- A small ball-bearing motor under a robot's arm turns this worm at 3,000 rpm, to move the elbow.
- Positions are along the motor's axis from the mesh point, plus away from the motor.
- It drives a bronze gear with 60 teeth, module 1.25, 4.9 degree helix, right hand, single start, centres 45 mm.
- Motor shaft: 7.98 mm, ending at -23.5, with a flat centred at -28. The motor's face is at -65, and its bearings take the thrust, about 50 N.
- A fixed bush, 10 mm bore before pressing in, supports the far end from 22.5 to 30.
- Grease and some dust. One a year.

The motor's own bearings hold one end and a bush the other, so the worm needs no bearing seat, only a plain journal at its tip. That journal is 9.94 mm across, which leaves about 0.03 mm of play once the bush has closed in. It ends at 33, 3 mm beyond the bush.

It is turned from C45 in one piece. The 22 mm thread is 17.2 mm across and covers the gear's 20 mm chord at the pitch line. Both neighbours of the thread, an 11 mm neck and the journal, lie below its root, so the tool runs out freely.

On the motor's side a 16 mm collar holds an 8 mm blind bore, down to -23, and a tapped M4 hole for a set screw at -28. The bore stops before the neck, which stays solid.

The model, in build123d:

```python
"""Tailed worm."""

import math
from typing import NamedTuple
from build123d import *

def cos(degrees):
    return math.cos(math.radians(degrees))


class Turned(NamedTuple):
    """A round piece along Z from start: its steps outside and inside, each (diameter, the z at which it ends); 0 is solid."""

    start: float
    outside: list
    inside: list = []
    edge: float = 0.5  # lead-in chamfer on every outer corner

    @property
    def end(self):
        return self.outside[-1][1]


class Mesh(NamedTuple):
    """A single-start, right-hand worm and its wheel, 20 degree pressure angle. The pair is run in, and works in EP2 grease."""

    module: float
    teeth: int
    helix: float
    centres: float
    width: float  # of the wheel
    thread: float  # length of the worm's thread
    root_gap: float  # width of the worm's groove at its root
    backlash: float
    rim_d: float = 0  # over the edges of a throated wheel

    @property
    def wheel_r(self):
        return self.module * self.teeth / cos(self.helix) / 2

    @property
    def wheel_d(self):
        return round(2 * (self.wheel_r + self.module), 2)

    @property
    def worm_d(self):
        return round(2 * (self.centres - self.wheel_r + self.module), 2)

    @property
    def root_d(self):
        return round(self.worm_d - 4.5 * self.module, 2)

    @property
    def lead(self):
        return round(math.pi * self.module / cos(self.helix), 3)


BUSH_RUN = 0.06  # play of a journal; its bush closes by 0.03 when it is pressed in
FIRST = Mesh(module=1.25, teeth=60, helix=4.9, centres=45, width=15, thread=22, root_gap=1, backlash=0.1)
MOTOR_SHAFT_D = 8
NECK_D, NECK_END = 11, 19  # along a motor's worm, from the mesh
WORM_THREAD = [(NECK_D, -FIRST.thread / 2), (FIRST.worm_d, FIRST.thread / 2)]
TAILED_WORM = Turned(-35, [(16, -NECK_END), *WORM_THREAD, (10 - BUSH_RUN, 33)], [(MOTOR_SHAFT_D, -23)])
SET_SCREW_Z = {"Slew": -28, "Shoulder": -42, "Elbow": -28}


def contour(steps, start, edge, way=1):
    """The corners (r, z) of a stepped outside (way 1) or bore (way -1), with each corner that stands out chamfered."""
    points = []
    for k, (d, end) in enumerate(steps):
        r, begin = d / 2, steps[k - 1][1] if k else start
        rises = [way * (r - steps[j][0] / 2) if 0 <= j < len(steps) else r for j in (k - 1, k + 1)]
        first, last = (min(edge, rise / 2) if d and rise > 0.3 else 0 for rise in rises)
        points += [(r - way * first, begin), (r, begin + first)] if first else [(r, begin)]
        points += [(r, end - last), (r - way * last, end)] if last else [(r, end)]
    return points


def inside_contour(piece):
    """The bore's corners; a blind bore ends in the drill's point."""
    points = contour(piece.inside, piece.start, min(piece.edge, 0.5), -1) if piece.inside else [(0, piece.start)]
    if piece.inside and piece.inside[-1][1] < piece.end:
        d, end = piece.inside[-1]
        points[-2:] = [(d / 2, end), (0, end + 0.3 * d)]
    return points if points[-1][1] == piece.end else [*points, (0, piece.end)]


def half_section(piece):
    bore = inside_contour(piece)
    while len(bore) > 2 and bore[0][0] == bore[1][0] == 0 and bore[2][0] == 0:
        del bore[1]
    with BuildSketch(Plane.XZ) as section:
        Polygon(*contour(piece.outside, piece.start, piece.edge), *bore[::-1], align=None)
    return section.sketch


def worm_grooves(mesh):
    """The turns of a worm's groove; at z = 0 it looks along +X."""
    depth = (mesh.worm_d - mesh.root_d) / 2 + 0.3
    root, mouth = mesh.root_gap / 2, mesh.root_gap / 2 + depth * math.tan(math.radians(20))
    with BuildPart() as turn:
        with BuildLine():
            Helix(mesh.lead, mesh.lead, mesh.root_d / 2)
        with BuildSketch(Plane.XZ):
            with Locations((mesh.root_d / 2, 0)):
                Polygon((0, -root), (depth, -mouth), (depth, mouth), (0, root), align=None)
        sweep(is_frenet=True)
    count = math.ceil((mesh.thread / 2 + mouth) / mesh.lead - 0.5)
    return [Pos(0, 0, (k - 0.5) * mesh.lead) * Rot(0, 0, 180) * turn.part for k in range(-count, count + 1)]


def holes(diameter, points, plane=Plane.XY):
    with BuildSketch(plane) as shape:
        with Locations(*points):
            Circle(diameter / 2)
    return shape.sketch


piece = TAILED_WORM
joint = "Elbow"

with BuildPart() as worm:
    revolve(half_section(piece), Axis.Z)
    for groove in worm_grooves(FIRST):
        add(groove, mode=Mode.SUBTRACT)
    extrude(holes(4, [(0, SET_SCREW_Z[joint])], Plane.YZ), amount=-10, mode=Mode.SUBTRACT)

result = worm.part
```
